The hand-opened lid of a round floor robot swings up 90 degrees, about once a day; 500,000 are needed a year. Datum: the body's axis and the top of the 3 mm deck. The lid lies inside a rim of 162 mm radius, ahead of a fixed panel that starts 97.4 mm behind the axis; both continue one dome, 3 mm above the deck at 156.5 mm radius and 6 mm at the middle. At the front the deck ends at 151 mm radius, and the rim belongs to a bumper that moves up to 4 mm back and 2 mm to either side. The bumper's ledge, level with the deck, starts at 156.8 mm radius and has a finger notch 31 mm wide at the middle. Saddles for 3.5 mm pins, 29 mm long, lie 87 mm to either side, 110 mm behind and 1.2 mm below the deck. Each straddles a deck slot 22.8 mm wide, from 90.7 to 115.6 mm behind, with 24 mm of room below the deck's top. Clear a turret collar of 41.4 mm radius, 102 mm behind and 9 mm longer than wide, and a key 19.8 by 36.2 mm, 120 mm ahead. Magnets flush with the deck, 136 mm ahead and 32 mm to either side, pull steel discs 8 by 0.6 mm on the lid.

The hinge axis lies under the fixed panel, 13.4 mm behind the lid's rear edge. A straight arm from that edge to the pins would strike the panel as the lid opens. Two goosenecks, 22 mm wide, reach down and back to the pins instead, and swing up past the panel's front edge. At 90 degrees a lug on each meets the deck's underside, just ahead of its slot.

The lid is injection moulded in PC-ABS, with the show face in one half of the mould, which also reaches down into the necks. The dome is 2.6 mm thick, with pads 0.8 mm thicker where the necks join.

A rib round the front and sides rests on the deck. Pads hold the steel discs 0.1 mm above the magnets, so the rib carries the lid and not the magnets. The key has 0.4 mm of gap at its sides and 1 mm at its ends. A bevel 31 mm wide under the front edge gives a finger its hold.

CAD program (build123d, mm):

```python
"""Lid. The origin lies on the floor under the body's axis, 74.5 below the deck's top; y runs to the rear, z up."""

import math
from build123d import *

WALL = 3
DRAFT = 1.0
FINE = 0.6
DECK = 74.5
DECK_UNDER = DECK - WALL
DECK_R = 151
LID_R, LID_EDGE, CROWN, LID_WALL = 156.5, 77.5, 3, 2.6
SEAM_Y, SEAM, FINGER_W = 97, 0.8, 31
HINGE_X, HINGE_Y, HINGE_Z, HINGE_D, HINGE_W = 87, 110, 73.3, 3.5, 22
NECK_T = 4.2
STOP_REACH = 21.8
MAGNETS = [(32, -136), (-32, -136)]
STRIKE_T = 0.6
KEY_Y = -120
KEY_W = 19.6
KEY_L = 36
LIDAR_AT, OVAL = (0, 102), 4.5
OPENING_R = 44.5


def away(centre, distance, degrees):
    return (centre[0] + distance * math.cos(math.radians(degrees)), centre[1] + distance * math.sin(math.radians(degrees)))


def bearing(a, b):
    return math.degrees(math.atan2(b[1] - a[1], b[0] - a[0]))


def outline(*corners):
    """A sketch through corners (x, y) or (x, y, radius)."""
    points, runs = [Vector(c[0], c[1]) for c in corners], []
    for k, (here, corner) in enumerate(zip(points, corners)):
        radius = corner[2] if len(corner) > 2 else 0
        if not radius:
            runs.append([here])
            continue
        back, on = (points[k - 1] - here).normalized(), (points[(k + 1) % len(points)] - here).normalized()
        half = math.radians(back.get_angle(on)) / 2
        leg, middle = radius / math.tan(half), (back + on).normalized() * (radius / math.sin(half) - radius)
        runs.append([here + back * leg, here + middle, here + on * leg])
    edges = []
    for run, following in zip(runs, runs[1:] + runs[:1]):
        if len(run) == 3:
            edges.append(Edge.make_three_point_arc(*run))
        if (following[0] - run[-1]).length > 1e-6:
            edges.append(Edge.make_line(run[-1], following[0]))
    return Face(Wire(edges))


def rect(x0, x1, y0, y1, r=0, grow=0):
    (x0, x1), (y0, y1) = sorted((x0, x1)), sorted((y0, y1))
    r = r and max(r + grow, 0.3)
    return outline((x0 - grow, y0 - grow, r), (x1 + grow, y0 - grow, r), (x1 + grow, y1 + grow, r), (x0 - grow, y1 + grow, r))


def around(at, width, height, r=0):
    return rect(at[0] - width / 2, at[0] + width / 2, at[1] - height / 2, at[1] + height / 2, r)


def disc(at, d):
    return Face(Wire.make_circle(d / 2, Plane((at[0], at[1], 0))))


def discs(places, d):
    return [disc(at, d) for at in places]


def hull(*circles, grow=0):
    """The outline of a band drawn anticlockwise round circles (x, y, radius)."""
    circles = [(x, y, r + grow) for x, y, r in circles]
    pairs = list(zip(circles, circles[1:] + circles[:1]))
    leaves = [bearing(a, b) - math.degrees(math.acos((a[2] - b[2]) / math.dist(a[:2], b[:2]))) for a, b in pairs]
    edges = []
    for k, (a, b) in enumerate(pairs):
        sweep = (leaves[k] - leaves[k - 1]) % 360
        edges.append(Edge.make_three_point_arc(*(away(a, a[2], leaves[k - 1] + sweep * f) for f in (0, 0.5, 1))))
        edges.append(Edge.make_line(away(a, a[2], leaves[k]), away(b, b[2], leaves[k])))
    return Face(Wire(edges))


def slot(a, b, width):
    return hull((*a, width / 2), (*b, width / 2))


def sector(r0, r1, a0, a1, at=(0, 0)):
    arcs = [Edge.make_three_point_arc(*(away(at, r, a) for a in (a0, (a0 + a1) / 2, a1))) for r in (r0, r1)]
    return Face(Wire([*arcs, *(Edge.make_line(away(at, r0, a), away(at, r1, a)) for a in (a0, a1))]))


def prism(sketch, z0, z1, draft=DRAFT, plane=Plane.XY):
    """The sketch at z0, drawn to z1 and narrowing on its way by the draft."""
    solid = Solid.extrude(sketch.moved(Location((0, 0, z0))), (0, 0, z1 - z0))
    if draft:
        sides = [f for f in solid.faces() if abs(f.normal_at().Z) < 0.5]
        solid = solid.draft(sides, Plane((0, 0, z0), z_dir=(0, 0, z1 - z0)), draft)
    return solid.moved(plane.location)


def turned(profile, at=(0, 0), plane=Plane.XY):
    """A profile of corners (radius, z), revolved about an upright axis."""
    section = profile if isinstance(profile, Face) else outline(*profile)
    solid = Solid.revolve(section.moved(Plane.YZ.location), 360, Axis.Z)
    return solid.moved(plane.location * Location((at[0], at[1], 0)))


def pad(sketches, z0, z1, draft=DRAFT, plane=Plane.XY, mode=Mode.ADD):
    """Extrudes sketches from z0 to z1, with draft."""
    sketches = sketches if isinstance(sketches, list) else [sketches]
    add([prism(s, z0, z1, draft, plane) for s in sketches], mode=mode)


def pocket(sketches, z0, z1, draft=DRAFT, plane=Plane.XY):
    pad(sketches, z0, z1, draft, plane, Mode.SUBTRACT)


ALONG_X = Plane.YZ  # sketches in (y, z), drawn along x


def lid_z(r):
    return LID_EDGE + CROWN * (1 - (r / LID_R) ** 2)


def oval(r):
    return hull((LIDAR_AT[0], LIDAR_AT[1] - OVAL, r), (LIDAR_AT[0], LIDAR_AT[1] + OVAL, r))


def key_sketch(grow=0, longer=0):
    reach = (KEY_L - KEY_W) / 2 + longer
    return slot((0, KEY_Y - reach), (0, KEY_Y + reach), KEY_W + 2 * grow)


BOTH = (1, -1)


def crowned():
    """The shallow dome from which lid and rear panel are cut."""
    arcs = [Edge.make_three_point_arc(*((r, lid_z(r) - drop) for r in (0, edge / 2, edge))) for drop, edge in ((0, LID_R - 0.5), (LID_WALL, LID_R))]
    top, under = arcs[0] @ 1, arcs[1] @ 1
    corner = Vector(LID_R - 0.05, LID_EDGE - 0.45)
    return turned(Face(Wire([*arcs, Edge.make_line(arcs[0] @ 0, arcs[1] @ 0), Edge.make_line(top, corner), Edge.make_line(corner, under)])))


def gooseneck():
    """Section of a hinge arm, which swings up through the seam until its lug meets the deck from below."""
    rear, pin = SEAM_Y - SEAM / 2, HINGE_D / 2
    inner = HINGE_Y - rear
    top = lid_z(math.hypot(HINGE_X + HINGE_W / 2, SEAM_Y)) - 0.3
    stop, under, tip = HINGE_Y + HINGE_Z - DECK_UNDER, HINGE_Z - inner - NECK_T, HINGE_Z - STOP_REACH
    return outline((rear - 0.05, top), (rear + 0.15, HINGE_Z - inner, 10.2), (HINGE_Y - pin - 0.2, HINGE_Z - inner, 1),
                   (HINGE_Y - pin, HINGE_Z), (HINGE_Y + pin, HINGE_Z),
                   (HINGE_Y + pin + 0.7, HINGE_Z - 2.5), (HINGE_Y + pin + 0.9, under + 2.6), (stop + 3.2, under), (stop + 3.1, tip, 1.2),
                   (stop + 0.04, tip), (stop - 0.02, under), (rear - NECK_T + 0.1, under, 14.4), (rear - NECK_T - 0.2, top))


with BuildPart() as lid:
    add(crowned())
    rear = SEAM_Y - SEAM / 2
    pocket(rect(-200, 200, rear, 200), 70, 85, 0)
    # The rear edge has a rebate below, to swing past the panel
    add(Pos(0, 0, -1) * crowned() & prism(rect(-120, 120, rear - 0.7, rear + 1), 70, 85, 0), mode=Mode.SUBTRACT)
    pocket([oval(OPENING_R), key_sketch(0.5, 0.6)], 70, 85, 0)
    # Finger bevel under the front edge
    pocket(outline((-LID_R - 0.5, LID_EDGE - 1.1), (-LID_R - 0.5, DECK), (-LID_R + 4.5, DECK)), -FINGER_W / 2, FINGER_W / 2, 0, ALONG_X)
    # Rib on which it lies, seats of the strike plates, goosenecks with their pins on thicker pads
    pad(sector(DECK_R - 4, DECK_R - 2.6, 150, 390), LID_EDGE - 1, DECK)
    pad(discs(MAGNETS, 9), DECK + 0.1 + STRIKE_T, LID_EDGE - 1, 0)
    for s in BOTH:
        add(Pos(0, 0, -0.8) * crowned() & prism(around((s * HINGE_X, SEAM_Y - 13), HINGE_W + 8, 23, 3), 70, 85, 0))
        add(prism(gooseneck(), s * HINGE_X - HINGE_W, s * HINGE_X + HINGE_W, 0, ALONG_X) & prism(around((s * HINGE_X, HINGE_Y), HINGE_W, 60),
                                                                                                 LID_EDGE + 1, 50, FINE))
        pad(disc((HINGE_Y, HINGE_Z), HINGE_D), s * HINGE_X - HINGE_W / 2 - 3, s * HINGE_X + HINGE_W / 2 + 3, 0, ALONG_X)

result = lid.part
```
